- Closes the electronics bay of a pipe inspection crawler and carries its floodlight. 200 a year.
- Datum: hull top face, middle line, front axle (y rearward).
- Hull: 70 mm wide, y −34 to 214. Opening 47 mm wide, y −15 to 204, corner radius 9. An O-ring lies in the hull, 2.5 mm outside the opening.
- Hull threads M3, 7 mm deep: x 0 at y −22 and 210; x ±31 at y −10 to 190 in steps of 40.
- Floodlight foot: 48.5 × 40 mm, upright corners bevelled by 2.5 mm, centred at y 24, 13 mm above the datum. Its two M4 screws at x ±17 reach 8 mm below the foot.
- Between them, a sealed contact insert M12 × 1 enters from below; thread 5 mm long.
- Leads inside rise 7.5 mm above the datum, but under the two M4 screws they stay 4 mm below it.
- 1 bar proof from inside, 5 m of water outside. The floodlight may be off in the pipe.

The cover must stay tight with the floodlight removed, so no floodlight screw may break through. I mill it from 6061-T6 and anodise it.

The ceiling lies 8 mm above the hull face, just over the leads. That leaves 5 mm under the floodlight, exactly the contact insert's thread. The M4 threads need more depth, so two pillars 11 mm wide run down inside and keep them blind with 4 mm to spare. A 1 mm recess locates the foot.

A lip 2 mm deep drops into the opening with 0.1 mm play a side and centres the cover. Proof pressure lifts it with 52 × 224 mm × 0.1 MPa = 1,165 N, or 83 N on each of 14 screws. Their counterbores end 10 mm below the top and leave 4 mm under the heads, so M3 × 10 screws reach 6 mm into the hull. The top edges are bevelled by 7.5 mm, the front one by 8.5 mm.

The model, in build123d:

```python
"""Top cover. The hull's top face, the brief's datum, lies at z = 90."""

import math
from functools import cache
from build123d import *

MODULE = 1
TEETH = 45
GEAR_PITCH = MODULE * TEETH
AXLE_YS = [2 * GEAR_PITCH * k for k in range(3)]
MID_Y, DRIVE_Y = AXLE_YS[1:]
SIDES = (1, -1)
PITCH = {2: 0.4, 2.5: 0.45, 3: 0.5, 4: 0.7, 5: 0.8}
CLEAR = {2: 2.4, 2.5: 2.9, 3: 3.4, 4: 4.5, 5: 5.5}
M3_COUNTERBORE = 6
PLAY = 0.05  # the lip and the floodlight's recess have twice this a side
HULL_W = 70
HULL_TOP = 90
HULL_X = HULL_W / 2
HULL_L = 248
HULL_REAR = MID_Y + HULL_L / 2
BAY_W = 47
BAY_FRONT = -15
BAY_REAR = 204
BAY_R = 9
COVER_FRONT, COVER_TOP, COVER_BEVEL, COVER_NOSE, COVER_CORNER = -28, 104, 7.5, 8.5, 3
COVER_LIP, COVER_CEILING, COVER_SCREW_Z, PILLAR_W, PILLAR_FILLET = 2, 98, 94, 11, 4.2  # two pillars inside take the floodlight's blind threads
COVER_SCREWS = [(0, COVER_FRONT + 6), (0, HULL_REAR - 4), *[(s * (HULL_X - 4), MID_Y + 40 * (k - 2.5)) for s in SIDES for k in range(6)]]
CONTACT_M = 12
LAMP_W = 48.5
LAMP_EDGE = 2.5
LAMP_FRONT, LAMP_REAR, LAMP_SUNK = 4, 44, 1
LAMP_Y, LAMP_BASE = (LAMP_FRONT + LAMP_REAR) / 2, COVER_TOP - LAMP_SUNK
LAMP_SCREW_X = 17
LAMP_TAP = 9.5
LAMP_SCREWS = [(s * LAMP_SCREW_X, LAMP_Y) for s in SIDES]
DOWN = (Align.CENTER, Align.CENTER, Align.MAX)


def broken(corners):
    """The corners (u, v) of an outline; one written (u, v, c) is chamfered by c."""
    points = []
    for k, (u, v, *size) in enumerate(corners):
        for other in (corners[k - 1], corners[(k + 1) % len(corners)]) if size else ():
            share = size[0] / math.hypot(other[0] - u, other[1] - v)
            points.append((u + (other[0] - u) * share, v + (other[1] - v) * share))
        points += [] if size else [(u, v)]
    return points


def section(corners, plane=Plane.XZ):
    with BuildSketch(plane) as sketch:
        with BuildLine():
            Polyline(*broken(corners), close=True)
        make_face()
    return sketch.sketch


def drilled(d, depth):
    Cylinder(d / 2, depth, align=DOWN, mode=Mode.SUBTRACT)


def core_depth(m, depth):
    return depth + 1.6 * PITCH[m]


def tapped(m, depth):
    drilled(m, depth)
    drilled(m - PITCH[m], core_depth(m, depth))


@cache
def bay(grow=0):
    with BuildSketch() as sketch:
        with Locations((0, (BAY_FRONT + BAY_REAR) / 2)):
            RectangleRounded(BAY_W + 2 * grow, BAY_REAR - BAY_FRONT + 2 * grow, BAY_R + grow)
    return sketch.sketch


COVER_CORNERS = [(x, y, COVER_CORNER) for x, y in ((HULL_X, COVER_FRONT), (HULL_X, HULL_REAR), (-HULL_X, HULL_REAR), (-HULL_X, COVER_FRONT))]


@cache
def lamp_seat():
    with BuildSketch() as sketch:
        with Locations((0, LAMP_Y)):
            RectangleRounded(LAMP_W + 4 * PLAY, LAMP_REAR - LAMP_FRONT + 4 * PLAY, LAMP_EDGE + 0.5)
    return sketch.sketch


@cache
def cover_room():
    with BuildSketch() as sketch:
        add(bay(-COVER_LIP))
        with Locations([(s * HULL_X, LAMP_Y) for s in SIDES]):
            SlotCenterToCenter(2 * (HULL_X - LAMP_SCREW_X), PILLAR_W, mode=Mode.SUBTRACT)
        fillet([v for v in sketch.vertices() if abs(v.Y - LAMP_Y) < PILLAR_W and abs(v.X) > LAMP_SCREW_X + 1], PILLAR_FILLET)
    return sketch.sketch


with BuildPart() as cover:
    extrude(section(COVER_CORNERS, Plane.XY.offset(HULL_TOP)), COVER_TOP - HULL_TOP)
    extrude(section([(HULL_X, HULL_TOP), (HULL_X, COVER_TOP, COVER_BEVEL), (-HULL_X, COVER_TOP, COVER_BEVEL), (-HULL_X, HULL_TOP)]), 2 * HULL_L, both=True, mode=Mode.INTERSECT)
    extrude(section([(HULL_REAR, HULL_TOP), (HULL_REAR, COVER_TOP, COVER_BEVEL), (COVER_FRONT, COVER_TOP, COVER_NOSE), (COVER_FRONT, HULL_TOP)], Plane.YZ), HULL_W, both=True, mode=Mode.INTERSECT)
    extrude(Plane.XY.offset(HULL_TOP) * bay(-2 * PLAY), -COVER_LIP)
    extrude(Plane.XY.offset(COVER_CEILING) * cover_room(), HULL_TOP - COVER_LIP - COVER_CEILING, mode=Mode.SUBTRACT)
    extrude(Plane.XY.offset(COVER_TOP) * lamp_seat(), -LAMP_SUNK, mode=Mode.SUBTRACT)
    with Locations([(x, y, COVER_TOP) for x, y in COVER_SCREWS]):
        drilled(M3_COUNTERBORE, COVER_TOP - COVER_SCREW_Z)
        drilled(CLEAR[3], COVER_TOP - HULL_TOP)
    with Locations([(x, y, LAMP_BASE) for x, y in LAMP_SCREWS]):
        tapped(4, LAMP_TAP)
    with Locations((0, LAMP_Y, LAMP_BASE)):
        drilled(CONTACT_M, LAMP_BASE - COVER_CEILING)

result = cover.part
```
